- Job: keep the roof of a drawer cabinet from sagging where users lean on the ledge above it.
- Load: 200 N downwards at mid-width.
- Datum: underside of the roof, on the cabinet's middle plane. The roof is flat 1.2 mm steel there and is welded to the rest of the carcass.
- The roof's side flanges have their inner faces 377 mm to each side, with small bend radii in the corners.
- During assembly a 16 mm coupling is pushed through from back to front beneath this part. Its top passes 18.5 mm under the roof, so nothing may hang lower.
- Dry indoor rooms; the carcass is coated as a whole.
- 200 a year.

A 200 N load at the middle of a 746 mm beam bends it with 200 × 746 / 4 = 37,300 N mm. Only 18.5 mm of depth is free, so I fold a Z that is 17 mm deep from 1.21 mm DC01. Its second moment is about 3,100 mm⁴, which gives 37,300 × 8.5 / 3,100 = 102 MPa if the roof sheet only keeps the Z from bending sideways.

The two flanges point opposite ways. The lower one therefore doesn't cover the upper one, and a spot-welding gun reaches the upper flange from below. Both are about 18 mm wide, enough for a row of spots.

The ends stop 4 mm short of the roof's side flanges and so clear their bends. Laser cutting and two folds make it; it is welded in bare and coated with the carcass.

The part in build123d (millimetres):

```python
"""Roof stiffener. Origin: under the roof. It carries what is laid or leans on the ledge."""

from build123d import *

LIGHT = 1.21
STIFFENER_HALF = 373
STIFFENER_DEEP = 17
STIFFENER_BRIM = 18


def section(corners, t):
    """The section of a folded sheet: corners are the mould lines of one face, and the metal lies to their left."""
    near = [Vector(*c) for c in corners]
    ways = [(b - a).normalized() for a, b in zip(near, near[1:])]
    lefts = [Vector(-w.Y, w.X) for w in ways]
    far = [p + (m + n) * t / (1 + m.dot(n)) for p, m, n in zip(near, [lefts[0], *lefts], [*lefts, lefts[-1]])]
    with BuildSketch() as sketch:
        Polygon(*near, *reversed(far), align=None)
        for a, b, p, q in zip(ways, ways[1:], near[1:], far[1:]):
            outside, inside = (p, q) if a.cross(b).Z > 0 else (q, p)
            fillet(sketch.vertices().sort_by_distance(outside)[0], 2 * t)
            fillet(sketch.vertices().sort_by_distance(inside)[0], t)
    return sketch.sketch


low = LIGHT - STIFFENER_DEEP
with BuildPart() as stiffener:
    extrude(Plane.YZ * section([(STIFFENER_BRIM, 0), (0, 0), (0, low), (-STIFFENER_BRIM, low)], LIGHT), STIFFENER_HALF, both=True)

result = stiffener.part
```
